A rake's axle frame is a T of two square tubes, and needs a brace on each side between stem and crossbar. One design should serve both sides.

- Datum: the hinge axis at the stem's front end, on the centre plane.
- The stem is 44.45 mm square. The crossbar is 38.1 mm square, with its front face 301 mm behind the hinge.
- Hinge cheeks reach 25 mm behind the axis, and their nut needs spanner room.
- The tyres' inner sides are 266 mm from the centre plane.
- A bump can put 1,200 N upwards on one wheel, 320 mm behind the hinge and 330 mm to the side.
- All joints are welded. Outdoor use.
- 6,000 a year, two per rake.

Splaying the brace 41 degrees from the stem carries it well out along the crossbar with plain saw cuts at both ends, 49 and 41 degrees. It meets the stem from 55 mm behind the hinge, clear of the cheeks and their nut. At the crossbar it ends 236 mm from the centre plane, 30 mm short of the tyre.

The section is 38.1 mm square tube with a 3 mm wall, in S235. It matches the crossbar's height and leaves a 3 mm ledge on the stem for the weld. If one brace carried the whole bump alone, 1,200 N at 380 mm along it would give 456 N·m and about 107 MPa at its root.

It is 287 mm long on its centreline. A square tube cut like this is the same turned over, so one part fits left and right. Welds all round seal it, so it has no drain.

The part in OpenSCAD (millimetres):

```openscad
// Arm: the brace from the side of the stem to the front of the crossbar.
//
// The origin is the middle of the cut at the stem, 84 mm behind the hinge axis and 22 mm from the centre plane; x runs along the brace to the crossbar.

$fn = 96;

WALL = 3;  // wall of all square tubes
TUBE_R = 5;
ARM = 38.1;
TRAIL = 320;
ARM_START = 55;
ARM_SPLAY = 41;

ARM_RUN = TRAIL - ARM / 2 - ARM_START - ARM / 2 / sin(ARM_SPLAY);
ARM_L = ARM_RUN / cos(ARM_SPLAY);

module rounded_square(size, r) {
    offset(r = r)
        offset(delta = -r)
            square(size, center = true);
}

// A length of square tube along x.
module square_tube(size, start, end) {
    bore = size - 2 * WALL;
    translate([start, 0, 0])
        rotate([90, 0, 90])
            linear_extrude(height = end - start)
                difference() {
                    rounded_square(size, TUBE_R);
                    rounded_square(bore, TUBE_R - WALL);
                }
}

// Plan view of the mitred ends, wider than the tube
start_slant = ARM / tan(ARM_SPLAY);
end_slant = ARM * tan(ARM_SPLAY);

module mitres() {
    linear_extrude(height = 2 * ARM, center = true)
        polygon([
            [start_slant, -ARM],
            [ARM_L - end_slant, -ARM],
            [ARM_L + end_slant, ARM],
            [-start_slant, ARM],
        ]);
}

intersection() {
    square_tube(ARM, -ARM, ARM_L + ARM);
    mitres();
}
```
